This is the lower of two plates in a spraying drone's centre frame; 200 a year, outdoors and wet. Datum: plate centre, x forward.

Six arms leave at 30° and every 60° on. Each sits in two 50 mm wide clamps at radii 70 and 115, each with two M3 bolts from above at ±21.5 across the arm and a 4 mm dowel on its line. The bolts' threads end here, with no access below. Four leg sockets at (±55, ±95.5) each take four M4 screws at ±7.5 both ways. At 60, 120, 240 and 300° there are M3 screws at radii 132.9 and 49. Cable grommets need 30 mm at the centre and 16 mm at x = 84.

Each rotor lifts 97 N at radius 700. The plates' mid-planes are 44 mm apart. The shell's inner walls are 134 mm out at all six arms, 124 beside the two at ±90° and 137.5 at the outer screws.

The arm moment decides the thickness. About the middle of its clamps an arm brings 97 N × 607 mm = 59 N m, which over 44 mm is a pull of 1.34 kN in the plate. Two dowels share it: 670 N on 4 × 2 mm is 84 MPa. Even one dowel alone would give 167 MPa, so 2 mm of 6061-T6 is enough.

An M3 thread cut in 2 mm has only four turns, and nobody can hold a nut later. The 24 bolt holes are therefore 4.2 mm, for pressed-in clinch nuts. Dowel holes are 4.03 mm, a close slip fit.

The outline follows the loads: six lobes 58 mm wide reach radius 123, four small ears carry the outer screws, and the edge is cut back at front and rear. Corners have 4 mm radii. A flat blank suits laser cutting; the holes are drilled in a jig for position and the dowel holes reamed to size, then the plate is tumbled and anodised.

CAD program (CadQuery, mm):

```python
"""Bottom plate."""

import math
import cadquery as cq


def sin(degrees):
    return math.sin(math.radians(degrees))


def cos(degrees):
    return math.cos(math.radians(degrees))


def polar(r, degrees):
    return (r * cos(degrees), r * sin(degrees))


def turned(point, degrees):
    return (point[0] * cos(degrees) - point[1] * sin(degrees), point[0] * sin(degrees) + point[1] * cos(degrees))


CLEAR = {3: 3.4, 4: 4.5, 5: 5.5}  # clearance holes for M3, M4 and M5
DOWEL_SLIP = 4.03
ARM_Z = 405
ARM_ANGLES = [30 + 60 * k for k in range(6)]
PLATE_T, BAY_H = 2, 42
BAY_Z0 = ARM_Z - BAY_H / 2
PLATE_R, PLATE_LOBE, PLATE_WAIST, PLATE_CORNER = 123, 29, 112, 4
CLAMP_RS = (70, 115)
CLAMP_BOLT_Y = 21.5
CLINCH_NUT = (4.2, 0.9, 6.3, 1.5)  # M3: shank and its length, body and its height
POST_ANGLES = (60, 120, 240, 300)
POST_BELLY = 12
STANDOFF_R = 49
STANDOFFS = [polar(STANDOFF_R, a) for a in POST_ANGLES]
MAIN_GROMMET = (30, 24, 37, 2.2)
PUMP_GROMMET = (16, 12, 21, 2)
PUMP_HOLE_X = 84
SHELL_T = {1: 1.9, -1: 2.1}
SHELL_DRAFT = 3
SHELL_CHEEK_R = 141
POST_R = SHELL_CHEEK_R - (SHELL_T[-1] + POST_BELLY / 2 * cos(SHELL_DRAFT)) / cos(SHELL_DRAFT)
SKID_Y = 228
SKID_Z = 18
LEG_X = 55
LEG_LEAN = 20
LEG_TOP = (BAY_Z0 - PLATE_T - SKID_Z) / cos(LEG_LEAN)
LEG_TOP_Y = SKID_Y - LEG_TOP * sin(LEG_LEAN)
SOCKET_SCREWS = [(x, y) for x in (-7.5, 7.5) for y in (-7.5, 7.5)]


def both(v):
    return (-v, v)


CLAMP_BOLTS = [turned((r, y), a) for a in ARM_ANGLES for r in CLAMP_RS for y in both(CLAMP_BOLT_Y)]
CLAMP_DOWELS = [polar(r, a) for a in ARM_ANGLES for r in CLAMP_RS]
PILLARS = [(x, y) for x in both(LEG_X) for y in both(LEG_TOP_Y)]
POSTS = [polar(POST_R, a) for a in POST_ANGLES]
SOCKET_HOLES = [(x + u, y + v) for x, y in PILLARS for u, v in SOCKET_SCREWS]


def plate_outline():
    """Six lobes for the arms and four ears for the shell posts."""
    corners = []
    for a in ARM_ANGLES:
        between = [(POST_R + 4, y) for y in both(7)] if a + 30 in POST_ANGLES else [(PLATE_WAIST, y) for y in both(20)]
        corners += [turned((PLATE_R, y), a) for y in both(PLATE_LOBE)] + [turned(p, a + 30) for p in between]
    return (
        cq.Workplane("XY")
        .polyline(corners)
        .close()
        .extrude(PLATE_T)
        .edges("|Z")
        .fillet(PLATE_CORNER)
        .faces(">Z")
        .workplane(origin=(0, 0, 0))
        .pushPoints(POSTS)
        .hole(CLEAR[3])
        .pushPoints(CLAMP_DOWELS)
        .hole(DOWEL_SLIP)
    )


result = (
    plate_outline()
    .faces(">Z")
    .workplane(origin=(0, 0, 0))
    .pushPoints(CLAMP_BOLTS)
    .hole(CLINCH_NUT[0])
    .pushPoints(SOCKET_HOLES)
    .hole(CLEAR[4])
    .pushPoints(STANDOFFS)
    .hole(CLEAR[3])
    .pushPoints([(0, 0)])
    .hole(MAIN_GROMMET[0])  # battery lead
    .pushPoints([(PUMP_HOLE_X, 0)])
    .hole(PUMP_GROMMET[0])  # pump and sensor leads
)
```
